- Role: carry a gas valve on a heated aluminium block, pass it the block's heat, and let it be taken off from the front.
- Datum: the valve's axis on the block's front face. The block is 44 mm high, centred on it, and may be tapped where needed.
- Valve: a foot 27 mm square, with two M4 threads, 7 mm deep, that open backwards at (-8, -8) and (8, 8) mm.
- Its tubes leave to the left, to the right and downwards, 12.7 mm in front of the foot. Their nuts are 19 mm across flats.
- On top of the valve stands an upright actuator, 22 mm in diameter from 10 to 28 mm above the datum, and 34 mm above that. A straight key must pass valve, nuts and actuator from the front.
- The valve runs at 150 °C and weighs 0.34 kg.
- 60 a year.

The valve's threads open backwards, where no tool reaches once it is on the block. So the plate goes onto the valve first, and both then go onto the block. It is milled from 6061, which conducts well: 10 W through 27 x 27 mm of an 8 mm plate costs less than 1 K.

Two M4 screws enter from behind. Their heads are countersunk, so the plate lies flat on the block and no air gap slows the heat.

Two more M4 screws hold the plate from the front. They sit at (-19.5, 17) and (19.5, -17) mm. Their 7 mm heads clear the valve's body and the nuts there, and the upper one stays 5 mm beside the actuator's 22 mm neck, so a key goes straight in. These two places set the plate's width of 50 mm; its height is the block's 44 mm. At 8 mm thick, it leaves 5.8 mm under the countersinks.

The model, in CadQuery:

```python
"""Valve plate, lying on its back: z = 0 is the block's front face, z points to the front and y up."""

import cadquery as cq

CLEAR = {3: 3.4, 4: 4.5, 5: 5.5, 6: 6.6, 8: 9, 10: 11, 12: 13.5}
VALVE_FEET = [(-8, -8), (8, 8)]
VALVE_PLATE = (50, 44, 8)
VALVE_PLATE_SCREWS = [(-19.5, 17), (19.5, -17)]

# A flat rectangle about the origin, with holes of one size.
plate = (
    cq.Workplane("XY")
    .box(*VALVE_PLATE, centered=(True, True, False))
    .edges("|Z")
    .fillet(2)
    .faces(">Z")
    .workplane(origin=(0, 0, 0))
    .pushPoints(VALVE_PLATE_SCREWS)
    .hole(CLEAR[4])
)

# The feet are countersunk from below, where the local y axis points along -y.
underside = cq.Workplane(cq.Plane(origin=(0, 0, 0), xDir=(1, 0, 0), normal=(0, 0, -1)))
plate = (
    plate.copyWorkplane(underside)
    .pushPoints([(x, -y) for x, y in VALVE_FEET])
    .cskHole(CLEAR[4], 2 * 1.12 * 4, 90)
)

result = plate
```
